A removable water tank on a cleaning robot is carried by two grips. Each grip sits in a blind recess in the ABS tank wall, with water behind it, and needs something to be screwed to.

Measured from the recess floor, in mm:
- the floor is flat and about 70 wide;
- the grip's four seats are 14 above it, at ±26 across and ±12 up and down, with 3.2 holes for 2.9 thread-forming screws that reach 7.5 below the seats;
- fingers come up behind the grip from below, so the space between must stay as open as possible.

A full tank weighs about 12 kg and may be lifted by one grip, with the pull along the wall. No leak path is allowed through the tank. 4,000 a year.

Since nothing may pierce the wall, the screws need their own bosses, and the bosses need a broad joint to the tank. A plate of 68 × 36 × 2.4 mm is welded to the recess floor, with about 1 mm to spare at its sides. It is ABS because the tank is, so the two weld together.

Four bosses rise 11.6 mm from the plate to the seats. They are only 7 mm across, which leaves the fingers the space between. Their 2.3 mm pilot holes run down to the plate but not into it, so the plate stays closed toward the tank.

With one hand on a full tank, each boss takes 120 / 4 = 30 N at 11.6 mm. That is 348 N mm on a section modulus of 37 mm³, or 9.4 MPa. The weld's 2,400 mm² sees 0.05 MPa in shear.

It moulds with the bosses in the direction of draw, with no slides.

The model, in build123d:

```python
"""Grip base."""

import functools
import math
from build123d import *

X = Vector(1, 0, 0)
Z = Vector(0, 0, 1)
SIDES = (-1, 1)
DRAFT = 0.7
PILOT = {2.9: 2.3, 3.9: 3.1}  # holes for thread-forming screws
GRIP_PLATE = (70, 48)
GRIP_DEPTH = 22
GRIP_SCREWS = [(s * 26, v) for v in (-12, 12) for s in SIDES]


def lean(height, angle=DRAFT):
    return abs(height) * math.tan(math.radians(angle))


def about(middle, size):
    return middle - size / 2, middle + size / 2


CUT = Mode.SUBTRACT


def rounded_wire(points):
    """A closed wire through (x, y) or (x, y, corner radius)."""
    corners = []
    for before, here, after in zip(points[-1:] + points[:-1], points, points[1:] + points[:1]):
        p, r = Vector(*here[:2]), here[2] if len(here) > 2 else 0
        a, b = ((Vector(*q[:2]) - p).normalized() for q in (before, after))
        half = math.radians(a.get_angle(b)) / 2
        corners.append([p + a * (r / math.tan(half)), p + (a + b).normalized() * (r / math.sin(half) - r), p + b * (r / math.tan(half))] if r else [p])
    edges = []
    for here, after in zip(corners, corners[1:] + corners[:1]):
        edges += [Edge.make_three_point_arc(*here)] if len(here) > 1 else []
        edges += [Edge.make_line(here[-1], after[0])] if (after[0] - here[-1]).length > 1e-6 else []
    return Wire(edges)


class Loft(BasePartObject):
    """A ruled solid through (z, points) sections."""

    def __init__(self, *sections, mode=Mode.ADD):
        super().__init__(Solid.make_loft([Pos(Z=z) * rounded_wire(points) for z, points in sections], ruled=True), mode=mode)


class Block(Loft):
    """A block between limits, with corner radius r; its draft narrows it toward the second z."""

    def __init__(self, xs, ys, zs, r=0, draft=0, mode=Mode.ADD):
        (x0, x1), (y0, y1) = sorted(xs), sorted(ys)
        ring = lambda e: [(x, y, r and max(r - e, 0.3)) for x, y in ((x0 + e, y0 + e), (x1 - e, y0 + e), (x1 - e, y1 - e), (x0 + e, y1 - e))]
        super().__init__((zs[0], ring(0)), (zs[1], ring(math.copysign(lean(zs[1] - zs[0], abs(draft)), draft))), mode=mode)


class Pad(Block):
    """A block about the origin; round-ended if no radius is given."""

    def __init__(self, size, zs, r=None, draft=0, out=0, mode=Mode.ADD):
        w, h = size[0] + 2 * out, size[1] + 2 * out
        super().__init__(about(0, w), about(0, h), zs, min(w, h) / 2 if r is None else r and r + out, draft, mode)


class Peg(BasePartObject):
    """A round boss or hole between two heights; its draft narrows it toward the second."""

    def __init__(self, d, zs, draft=0, mode=Mode.ADD):
        length = abs(zs[1] - zs[0])
        plane = Plane((0, 0, zs[0]), x_dir=X, z_dir=Z * (zs[1] - zs[0]))
        super().__init__(Solid.make_cone(d / 2, d / 2 - lean(length, draft), length, plane) if draft else Solid.make_cylinder(d / 2, length, plane), mode=mode)


def screw_bosses(places, zs, screw, depth):
    """Drafted bosses from a wall at the first height to a seat at the second, with pilot holes from the seat."""
    with Locations(*places):
        Peg(2.4 * screw + 2 * lean(zs[1] - zs[0]), zs, DRAFT)
        Peg(PILOT[screw] + lean(depth), (zs[1], zs[1] - math.copysign(depth, zs[1] - zs[0])), DRAFT, mode=CUT)


piece = functools.cache
GRIP_SEAT, GRIP_BASE = -8, (GRIP_PLATE[0] - 2, 36)


@piece
def make_grip_base():
    """Welded to the floor of a recess, so that no screw enters the tank. That floor is at z = -22, and z runs out of the recess."""
    top = 2.4 - GRIP_DEPTH
    with BuildPart() as base:
        Pad(GRIP_BASE, (-GRIP_DEPTH, top), 5)
        screw_bosses(GRIP_SCREWS, (top, GRIP_SEAT), 2.9, GRIP_SEAT - top)
    return base.part


result = make_grip_base()
```
